Design the body of an air-cooled router spindle, hung nose down, which carries motor and bearings and bolts to a slide 57 mm from the shaft axis; 300 a year. From its lower face up it takes a 65 mm bearing hub with four M6 flange screws at 42 mm radius, a 100 mm motor tube from 22 to 193.5 mm, locked by an M5 screw at 106 mm, and at 198 mm a 100 mm spigot and a hood, with M4 screws at 54 and 64.3 mm radius, all diagonal; air leaves by four 64° arcs 6 mm wide at 46.8 mm radius. Slides have four M8 on 90 x 100 mm and two 6 mm pins 64 mm apart, level with the pattern's centre for screws from behind, 20 mm above it for screws from the front; 500 N pulls sideways 32 mm below the body.

Straight keys reach screws 90 mm apart, with 15 mm washers, only past a body less than 75 mm wide, and the motor tube alone is 100 mm. So 12 mm holes slant in from the sides at 25° for a ball-end key; aimed at the same screw heads at 20°, they would cut into the tube's bore. Keyholes take the heads, and slots under the pin holes let the body slide down 16 mm until it hangs on the pins. Separate M8 threads, 16 mm deep, serve the slide bolted from behind.

With the front screws at 52 and 152 mm, the pull puts 500 × 184 / 100 / 2 = 460 N on each lower one.

The body is milled from 6061-T6, as 300 a year won't pay for a casting die. The mounting face is cut first and the bores follow in one set-up from it, so the shaft lies parallel to the slide.

The model, in FreeCAD:

```python
"""Main housing."""

import FreeCAD as App
import Part
from FreeCAD import Vector
from math import cos, radians, sin, sqrt

WIDTH = 114
HALF = WIDTH / 2
BEVEL = 3  # chamfers on the upper and lower edges of the mounting face
NOSE_L = 19.5
COVER_T = 5.5
FLANGE_T = 7
MAIN_L = 198
FACET_LOW, FACET_SEAM = 37.5, 14.5  # corner cut at the two ends of the main housing
HEEL_H = 20
KEY_D, KEY_ANGLE, KEY_X = 12, 25, -13.5  # slanted holes for a ball-end key
KEY_TRIM = 1  # taken off their feather edges
KEY_OVAL = (KEY_D / 2 / sin(radians(KEY_ANGLE)), KEY_D / 2 - 0.2)
KEY_ROWS = (52, 152)
KEYHOLE_Y, KEYHOLE_D, KEYHOLE_RUN = 45, 17, 16  # for ISO 4762 M8 with captive washers of 15, at 15 Nm
NECK_W, NECK_T, HEAD_W, HEAD_T = 9, 7, 16, 13
RAMP_L, RAMP_H = 5, 3.5  # leads a washer up behind the neck
KEY_DEPTH = (HALF - KEYHOLE_Y) / sin(radians(KEY_ANGLE)) + 1
MOUNT_HOLES = [(y, z) for y in (-KEYHOLE_Y, KEYHOLE_Y) for z in (72, 172)]  # M8 on 90 x 100
MOUNT_DEPTH = 16
DOWELS, DOWEL_D, DOWEL_DEPTH = [(-32, 122), (32, 122)], 6, 10  # H7 for ISO 2338 pins
DOWEL_ENTRY_D = 8  # the pins go in here as the screw heads go into the keyholes
DOWEL_SLOT_W = 6.5  # they run free in slots that leave the upper half of each reamed hole as their seat
DOWEL_RUN = KEYHOLE_RUN - sqrt(DOWEL_SLOT_W ** 2 - DOWEL_D ** 2) / 2
FLOOR_T = 22
SINK_D = 100
PORT_R, PORT_W, PORT_ANGLE = 46.8, 6, 64
CORE_L = 80
LOCK_D, LOCK_L, LOCK_SUNK = 5, 12, 0.3  # set screw that keys and earths the motor tube to the housing
LOCK_R = HALF - LOCK_L - LOCK_SUNK  # floor of its seat in the motor tube
HUB_D = 65
SCREWS = {2.5: (2.05, 2.9, 4.5, 2), 3: (2.5, 3.4, 5.5, 2.5), 4: (3.3, 4.5, 7, 3), 5: (4.2, 5.5, 8.5, 4), 6: (5, 6.6, 10, 5), 8: (6.8, 9, 13, 6)}
M4_DEPTH = 13
M6_DEPTH = 15
FLANGE_Z = NOSE_L + COVER_T
MAIN_Z = FLANGE_Z + FLANGE_T
CORE_Z = 98
LOCK_Z = CORE_Z + CORE_L / 2
X, Z = Vector(1, 0, 0), Vector(0, 0, 1)


def polar(radius, *angles):
    return [Vector(radius * cos(radians(a)), radius * sin(radians(a)), 0) for a in angles]


def corners(x, y):
    return [Vector(x, y, 0), Vector(-x, y, 0), Vector(-x, -y, 0), Vector(x, -y, 0)]


SIDES, DIAGONALS = (-1, 1), (45, 135, 225, 315)
FLANGE_SCREWS = polar(42, *DIAGONALS)
ARM_SCREWS = polar(54, *DIAGONALS)
REAR_SCREWS = corners(45.5, 45.5)


def beyond(point, normal):
    """Block that covers everything on the outer side of a plane."""
    size = 3 * MAIN_L
    block = Part.makeBox(size, size, size, Vector(-size / 2, -size / 2, 0))
    block.Placement = App.Placement(point, App.Rotation(Z, normal))
    return block


def facet(sx, sy, cut, cut_above, height):
    """Block that takes `cut` off a corner at z = 0 and `cut_above` at `height`."""
    return beyond(Vector(sx * (HALF - cut), sy * HALF, 0), Vector(sx, sy, (cut_above - cut) / height))


def arc_slots(radius, angle, width, height):
    """Four curved slots round the axis."""
    a, r = angle / 2, width / 2
    outer = polar(radius + r, -a, 0, a)
    inner = polar(radius - r, a, 0, -a)
    tip = polar(radius, a)[0] + polar(r, a + 90)[0]
    tail = polar(radius, -a)[0] + polar(r, -a - 90)[0]
    arcs = [
        Part.Arc(*outer),
        Part.Arc(outer[2], tip, inner[0]),
        Part.Arc(*inner),
        Part.Arc(inner[2], tail, outer[0]),
    ]
    slot = Part.Face(Part.Wire([arc.toShape() for arc in arcs])).extrude(Vector(0, 0, height))
    return [slot.rotated(Vector(0, 0, 0), Z, turn) for turn in (0, 90, 180, 270)]


def blind_hole(d, depth, drill, point, direction):
    """Tapped or reamed hole from `point`; its drill goes half a diameter further."""
    end = depth + d / 2
    hole = Part.makeCylinder(d / 2, depth, point, direction)
    return hole.fuse(Part.makeCylinder(drill / 2, end, point, direction))


def mount_hole(d, depth, y, z):
    """Round hole into the mounting face."""
    return Part.makeCylinder(d / 2, depth, Vector(-HALF, y, z), X)


def mount_slot(run, width, y, z, start, depth):
    """Slot that runs up from (y, z) and begins at the depth `start` behind the mounting face."""
    x, r, top = start - HALF, width / 2, z + run
    edges = [
        Part.Arc(Vector(x, y + r, top), Vector(x, y, top + r), Vector(x, y - r, top)).toShape(),
        Part.LineSegment(Vector(x, y - r, top), Vector(x, y - r, z)).toShape(),
        Part.Arc(Vector(x, y - r, z), Vector(x, y, z - r), Vector(x, y + r, z)).toShape(),
        Part.LineSegment(Vector(x, y + r, z), Vector(x, y + r, top)).toShape(),
    ]
    return Part.Face(Part.Wire(edges)).extrude(Vector(depth, 0, 0))


def keyhole_ramp():
    """Lead-in behind the neck of a keyhole whose mouth lies at y = 0, z = 0."""
    x, r = NECK_T - RAMP_H - HALF, HEAD_W / 2
    left, right = Vector(x, -r, 0), Vector(x, r, 0)
    half_disc = Part.Wire([
        Part.Arc(left, Vector(x, 0, r), right).toShape(),
        Part.LineSegment(right, left).toShape(),
    ])
    ramp = Part.Face(half_disc).extrude(Vector(RAMP_H, 0, RAMP_L))
    wedge = Part.makePolygon([left, Vector(x + RAMP_H, -r, 0), Vector(x + RAMP_H, -r, RAMP_L), left])
    return ramp.fuse(Part.Face(wedge).extrude(Vector(0, HEAD_W, 0)))


def lock_hole(d, base):
    """Hole from the mounting face to the lock screw's tip, in a piece that begins at the height `base`"""
    return mount_hole(d, HALF - LOCK_R, 0, LOCK_Z - base)


def key_hole(mouth, outward):
    """Slanted hole that runs `KEY_DEPTH` to either side of its mouth, so that it clears the side face."""
    return Part.makeCylinder(KEY_D / 2, 2 * KEY_DEPTH, mouth + outward * KEY_DEPTH, outward * -1)


def key_oval(x, y, z):
    """Shallow oval recess, centred on a side face."""
    centre = Vector(x, y - KEY_TRIM / 2, z)
    oval = Part.Ellipse(centre + Vector(KEY_OVAL[0], 0, 0), centre + Vector(0, 0, KEY_OVAL[1]), centre)
    return Part.Face(Part.Wire([oval.toShape()])).extrude(Vector(0, KEY_TRIM, 0))


MAIN_FACETS = [facet(1, s, FACET_LOW, FACET_SEAM, MAIN_L) for s in SIDES] + [facet(-1, s, FACET_LOW, 0, HEEL_H) for s in SIDES]
MAIN_BEVELS = [beyond(Vector(BEVEL - HALF, 0, z), Vector(-1, 0, s)) for z, s in ((0, -1), (MAIN_L, 1))]
KEY_MOUTHS = [(Vector(KEY_X, s * HALF, z), polar(1, s * KEY_ANGLE)[0]) for s in SIDES for z in KEY_ROWS]
KEYHOLES = [(s * KEYHOLE_Y, z) for s in SIDES for z in KEY_ROWS]

housing = Part.makeBox(WIDTH, WIDTH, MAIN_L, Vector(-HALF, -HALF, 0))
for block in MAIN_FACETS + MAIN_BEVELS:
    housing = housing.cut(block)

# Bores for the motor tube and the bearing hub, the lock screw's thread, and air ports through the floor
housing = housing.cut(Part.makeCylinder(SINK_D / 2, MAIN_L - FLOOR_T, Vector(0, 0, FLOOR_T)))
housing = housing.cut(Part.makeCylinder(HUB_D / 2, MAIN_L))
housing = housing.cut(lock_hole(LOCK_D, MAIN_Z))
housing = housing.cut(arc_slots(PORT_R, PORT_ANGLE, PORT_W, FLOOR_T))

# Keyholes that slip over the heads of the fixing screws and are clamped by them
for start, depth, width in ((0, NECK_T, NECK_W), (NECK_T, HEAD_T, HEAD_W)):
    housing = housing.cut([mount_slot(KEYHOLE_RUN, width, y, z - KEYHOLE_RUN, start, depth) for y, z in KEYHOLES])
housing = housing.cut([mount_hole(KEYHOLE_D, NECK_T + HEAD_T, y, z - KEYHOLE_RUN) for y, z in KEYHOLES])
ramp = keyhole_ramp()
housing = housing.cut([ramp.translated(Vector(0, y, z - KEYHOLE_RUN)) for y, z in KEYHOLES])
housing = housing.cut([key_hole(mouth, outward) for mouth, outward in KEY_MOUTHS])
housing = housing.cut([key_oval(KEY_X - KEY_TRIM, s * HALF, z) for s in SIDES for z in KEY_ROWS])

# Threads and dowel holes
for d, depth, drill, places in ((8, MOUNT_DEPTH, SCREWS[8][0], MOUNT_HOLES), (DOWEL_D, DOWEL_DEPTH, DOWEL_D - 0.2, DOWELS)):
    housing = housing.cut([blind_hole(d, depth, drill, Vector(-HALF, y, z), X) for y, z in places])

# The dowel holes run on downward, so that the housing slides down its keyholes until it hangs on both pins
housing = housing.cut([mount_slot(DOWEL_RUN, DOWEL_SLOT_W, y, z - KEYHOLE_RUN, 0, DOWEL_DEPTH) for y, z in DOWELS])
housing = housing.cut([mount_hole(DOWEL_ENTRY_D, DOWEL_DEPTH, y, z - KEYHOLE_RUN) for y, z in DOWELS])

housing = housing.cut([blind_hole(6, M6_DEPTH, SCREWS[6][0], p, Z) for p in FLANGE_SCREWS])
housing = housing.cut([blind_hole(4, M4_DEPTH, SCREWS[4][0], p + Vector(0, 0, MAIN_L), Z * -1) for p in ARM_SCREWS + REAR_SCREWS])

result = housing.removeSplitter()
Part.show(result)
```
